A sampler's arm slides from front to back over a carriage and carries a 5 kg turret on its front end, with its centre of mass about 50 mm further forward. A 15 mm ball guide, 391 mm long with M3 screws at 40 mm pitch, is fixed under the arm; the carriage's blocks hold it anywhere from 60 to 360 mm behind the front end. The carriage's top plate lies 16 mm below the guide's seat. The arm also carries its belt drive: a 42.3 mm square stepper, 40 mm long, with M3 screws on a 31 mm square and a 22 mm pilot. The belt runs 30 mm beside the guide, and the motor's axis lies 440 mm behind the front end. M3 screws also hold the idler's tensioner at the front, a rubber buffer at each end of the guide and a sensor near its rear end. The sensor's lead needs an 8 mm hole into the arm, and a flat cable a 13 mm one. The turret takes four M4 screws, 38.5 mm each side of the middle and 10 and 48 mm above the seat. The needle, 96 mm ahead of the arm's front end, should sag less than 0.1 mm from the arm's bending. 800 a year.

The motor needs a housing and the arm needs stiffness, and a closed box gives both. An extrusion in 6063 makes that section with its screw ports at once, so each arm is only sawn to 465 mm, milled from below and tapped.

The profile is 90 x 69 mm with 3 mm walls. Its 6 mm floor is the guide's seat and takes the M3 threads. The box above is 84 x 46 mm inside, enough for the motor, which slides in from the rear along an open slot. Skirts 14 mm deep hide guide and belt and clear the carriage by 2 mm.

Without its ports the section has about 590,000 mm⁴. With 49 N at the turret's centre of mass, 410 mm out, the needle, 456 mm out, sags by about 49 × 410² × (3 × 456 − 410) / (6 × 69,000 × 590,000) = 0.03 mm. That takes the arm as rigidly held. But the two blocks, 50 mm apart, push and pull on the 6 mm floor with about 49 × 410 / 50 = 400 N each, 24 mm from one wall and 60 mm from the other. Even if the walls held the floor fast and each block had 100 mm of its length to bend, it would give about 400 × 24³ × 60³ / (3 × 69,000 × 1,800 × 84³) = 0.0054 mm at each. The needle then sinks by another 2 × 0.0054 / 50 × 456 = 0.10 mm, which makes 0.13 mm, and the 3 mm walls yield too. So the arm as drawn misses the 0.1 mm. Its floor must grow upward to 10 mm: that is 4.6 times as stiff, brings the same sum to 0.03 + 0.02 = 0.05 mm and leaves the motor 42 mm of height, with screws 4 mm longer. A dial gauge on a milled sample must confirm this before the die is cut. The guide lies 18 mm off the middle, so that the belt runs beside it and the motor above the belt still fits the box. Four ports take the turret's M4 screws in front and an end plate behind.

The model, in CadQuery:

```python
"""Cross arm. Its front end lies at y = 0 and its middle at x = 0; heights are the whole machine's, with the guide's seat at z = 771."""

import math
import cadquery as cq

CLEAR = {2: 2.4, 2.5: 2.9, 3: 3.4, 4: 4.5, 5: 5.5}  # clearance holes
PITCH = {2: 0.4, 2.5: 0.45, 3: 0.5, 4: 0.7, 5: 0.8}
PORT_Y = 140
PROFILE_WALL = 3
SEAT = 6
GUIDE_H = 16
GUIDE_PITCH = 40
BLOCK_LONG = 42
BLOCK_APART = 50
BELT_V = 30
BUFFER_D = 12
NEMA17_HOLES = 31
NEMA_PILOT = 22
SENSOR = (20, 8, 9)
LEAD_WAY = 8
X_GUIDE_Y = 393
X_SEAT_Z = 718
SLIDER_T = 15
SADDLE_T = 6
FLAT_WAY = 13
ARM_HALF, ARM_LONG, ARM_Z, ARM_GUIDE = 45, 465, (757, 826), -18
ARM_SEAT = X_SEAT_Z + 2 * GUIDE_H + SLIDER_T + SADDLE_T
SPINE_Y = (28, 96)

ARM_FRONT = PORT_Y + SPINE_Y[1]
AT, TRAVEL, MOTOR_AT, IDLER_AT = X_GUIDE_Y - ARM_FRONT, (-97, 203), 440, 16
REACH = (BLOCK_APART + BLOCK_LONG) / 2
ENDS = (AT + TRAVEL[0] - REACH, AT + TRAVEL[1] + REACH)
BELT_X = ARM_GUIDE + BELT_V
SENSOR_X = ARM_GUIDE - 12
ARM_PORTS = [(x, z) for x in (6.5 - ARM_HALF, ARM_HALF - 6.5) for z in (ARM_SEAT + SEAT + 4, ARM_Z[1] - 7)]
ARM_WAY = [(28, 230)]


def guide_holes(long):
    count = int((long - 12) // GUIDE_PITCH) + 1
    return [(k - (count - 1) / 2) * GUIDE_PITCH for k in range(count)]


def seat_plane():
    return cq.Workplane("XY", origin=(0, 0, ARM_SEAT))


def holes(spots, d):
    return seat_plane().pushPoints(spots).circle(d / 2).extrude(SEAT)


def ports():
    """Screw ports of a profile, joined to its inner corners."""
    bosses = cq.Workplane("XZ").pushPoints(ARM_PORTS).circle(4.2).extrude(-ARM_LONG)
    for x, z in ARM_PORTS:
        u = math.copysign(ARM_HALF - PROFILE_WALL, x)
        v = ARM_Z[1] - PROFILE_WALL if z > 800 else ARM_SEAT + SEAT
        bosses = bosses.union(
            cq.Workplane("XZ")
            .center((x + u) / 2, (z + v) / 2)
            .rect(abs(u - x), abs(v - z))
            .extrude(-ARM_LONG)
        )
    return bosses


def arm_section():
    inside = 2 * (ARM_HALF - PROFILE_WALL)
    lengthwise = (True, False, False)
    outer = (
        cq.Workplane("XY", origin=(0, 0, ARM_Z[0]))
        .box(2 * ARM_HALF, ARM_LONG, ARM_Z[1] - ARM_Z[0], centered=lengthwise)
        .edges("|Y and >Z")
        .fillet(4)
    )
    hollow = cq.Workplane("XY", origin=(0, 0, ARM_SEAT + SEAT)).box(
        inside, ARM_LONG, ARM_Z[1] - PROFILE_WALL - ARM_SEAT - SEAT, centered=lengthwise
    )
    channel = (
        cq.Workplane("XY", origin=(0, 0, ARM_Z[0] - 2))
        .box(inside, ARM_LONG, ARM_SEAT - ARM_Z[0] + 2, centered=lengthwise)
        .edges("|Y")
        .fillet(1)
    )
    # the ports' bores are at the core size of M4
    bores = cq.Workplane("XZ").pushPoints(ARM_PORTS).circle((4 - PITCH[4]) / 2).extrude(-ARM_LONG)
    return outer.cut(hollow).cut(channel).union(ports()).cut(bores)


def axis_seat(body):
    """The holes of a belt axis in its profile, and the open slot along which its motor slides in."""
    guide_screws = [(ARM_GUIDE, sum(ENDS) / 2 + u) for u in guide_holes(ENDS[1] - ENDS[0] - 1)]
    buffers = [(ARM_GUIDE, ENDS[0] - BUFFER_D / 2), (ARM_GUIDE, ENDS[1] + BUFFER_D / 2)]
    sensor = [(SENSOR_X, ENDS[1] + 1 + SENSOR[0] / 2)]
    tensioner_screws = [(BELT_X + 3, IDLER_AT + u) for u in (22, 34)]
    motor_screws = [
        (BELT_X + i * NEMA17_HOLES / 2, MOTOR_AT + j * NEMA17_HOLES / 2) for i in (-1, 1) for j in (-1, 1)
    ]
    wire_ways = [(SENSOR_X, ENDS[1] + SENSOR[0] + 8)]
    slot = (
        seat_plane()
        .center(BELT_X, MOTOR_AT + 40)
        .slot2D(80 + NEMA_PILOT + 0.2, NEMA_PILOT + 0.2, 90)
        .extrude(SEAT)
    )
    return (
        body.cut(holes(guide_screws + buffers + sensor + tensioner_screws, 3))
        .cut(holes(motor_screws, CLEAR[3]))
        .cut(holes(wire_ways, LEAD_WAY))
        .cut(slot)
    )


arm = axis_seat(arm_section()).cut(holes(ARM_WAY, FLAT_WAY))
for y in (0, ARM_LONG - 12):
    arm = arm.cut(cq.Workplane("XZ", origin=(0, y, 0)).pushPoints(ARM_PORTS).circle(4 / 2).extrude(-12))

result = arm
```
